A tracked robot carries its payload on a top frame of 30 mm square tube, held above the two side plates at the four corners. This part is the support at one corner.

- The top frame's underside must stand 66 mm above the side plate's upper edge.
- The side plate is 6 mm thick. Its inner face is in line with the outer face of the lengthwise rail above.
- At the corner the crosswise rail covers the first 30 mm from the frame's end, and the lengthwise rail starts behind it. The support must hold both.
- A gearbox stands 42 mm inward of the side plate.
- Load: 100 kg on top, on a bank of up to 30°. Assume that one corner takes 1,000 N sideways.
- Outdoors; coated together with the frame. 600 a year.

Because the rail lies just inside the side plate's plane, a straight piece can stand under the rail and flat against the plate's inner face. I saw it from 50 × 30 box section, 2.5 mm wall, S235, and weld it in.

The 30 mm side goes across, flush with the rail and 12 mm clear of the gearbox. The 50 mm side goes lengthwise: 30 under the crosswise rail and 20 under the lengthwise one, so one post ties the corner together. A length of 100 gives the 66 mm of height and leaves 34 mm overlapping the plate for the welds.

1,000 N sideways on the top frame's upper face, 96 mm above the plate, is 96 N m, or 28 MPa, so the welds' length sets the size and not the tube's strength. The lower end stays open and drains, so no vent hole is needed.

CAD program (FreeCAD, mm):

```python
"""Post, drawn lying down and centred on the origin: x is its height, y runs along the frame and z across it."""

import FreeCAD as App
import Part
from FreeCAD import Vector

TUBE_W, TUBE_H = 50, 30  # along the frame and across it
TUBE_WALL = 2.5
TUBE_R = 3
POST_L = 100
width = TUBE_W
height = TUBE_H
wall = TUBE_WALL
length = POST_L
corner = TUBE_R


def rounded_bar(w, h, r):
    """Bar along x, centred on the origin, with its four long edges rounded."""
    bar = Part.makeBox(length, w, h, Vector(-length / 2, -w / 2, -h / 2))
    long_edges = [e for e in bar.Edges if abs(e.CenterOfMass.x) < 0.01]
    return bar.makeFillet(r, long_edges)


outside = rounded_bar(width, height, corner)
inside = rounded_bar(width - 2 * wall, height - 2 * wall, corner - wall)
piece = outside.cut(inside)

result = piece
Part.show(result)
```
